A robot's drive wheel is sprung: its gearbox rides up and down on two fixed upright posts. One of these blocks links the gearbox to each post. Heights are from the axle, depths from the gearbox's mounting face, outward.
1. The post is 16 mm across, hardened, with its axis 25 mm out from the face.
2. It runs in two bought flanged bushes, 22 mm outside, 16 mm long, with flanges 28 × 3 mm.
3. The gearbox lug is 16 mm thick, with 5.5 mm holes in line with the post at heights -2.5, 47.5 and 97.5 mm.
4. The lower flange meets a rubber stop 33 mm below the axle after 10 mm of travel. A spring needs 70 mm between the upper flange and a plate at 195 mm.
5. Room is 20 mm to one side of the post and 18 mm to the other, and 44 mm out from the face.
6. The wheel carries up to 430 N, 78 mm out from the face, and up to 350 N of traction at the floor, 100 mm below the axle. Two blocks share this.
7. 400 a year.

Two bushes far apart keep the slide from binding, so the block takes nearly all the height that stop and spring leave: 135 mm, from -20 to 115 mm. With the flanges outside, the bushes' centres are 125 mm apart. The wheel's load acts 53 mm from the post, and under that load alone jamming would need a friction of 125 / (2 × 53) = 1.2.

Traction is the larger load. It acts 147 mm below the block's middle, and loads the lower bush with about 206 + 88 = 294 N, or 1.1 MPa on 16 × 16 mm of bronze. The upper bush takes 206 - 88 = 118 N, and the wheel's load adds up to 215 × 53 / 125 = 91 N to each. Together they press with at most 294 + 118 + 2 × 91 = 594 N, so under full traction the block jams at a friction of 215 / 594 = 0.36. Oiled bronze has 0.1 to 0.15, and the slide stays free.

The section is 30 × 40 mm, which leaves at least 4 mm of wall round the 22 mm bore and fits the room. One straight bore is reamed right through, so that both bushes line up. Three blind M5 holes, 11.6 mm deep, stop 2.4 mm short of it. Aluminium 6061 is milled square from bar and then stood on end for the bore.

The model, in FreeCAD:

```python
"""Slide block.

The origin is the middle of its mounting face, 47.5 mm above the axle; y points up and z outward.
Only BLOCK_Y is measured from the axle.
"""

import FreeCAD as App
import Part
from FreeCAD import Vector

SLIDE_TAP = 11.6
POST_OUT = 25
BLOCK_Y = (-20, 115)
UP = Vector(0, 0, 1)
BACK = Vector(0, 1, 0)
SIDES = (1, -1)
LEAD_IN = 0.5


def lead_in(shape, places, d):
    """Chamfers the mouths of bores."""
    for point, way in places:
        shape = shape.cut(Part.makeCone(d / 2, d / 2 + LEAD_IN, LEAD_IN, point - way * LEAD_IN, way))
    return shape


SLIDE_HOLES = [Vector(0, y, 0) for y in (-50, 0, 50)]


def make_slide_block():
    length = BLOCK_Y[1] - BLOCK_Y[0]
    slide = Part.makeBox(30, length, POST_OUT + 15, Vector(-15, -length / 2, 0))
    slide = slide.cut(Part.makeCylinder(SLIDE_BUSH_OD / 2, 160, Vector(0, -80, POST_OUT), BACK))
    slide = lead_in(slide, [(Vector(0, e * length / 2, POST_OUT), BACK * e) for e in SIDES], SLIDE_BUSH_OD)
    for point in SLIDE_HOLES:
        slide = slide.cut(Part.makeCylinder(5 / 2, SLIDE_TAP, point, UP))
    return slide


SLIDE_BUSH_OD = 22  # outside diameter

result = make_slide_block()
Part.show(result)
```
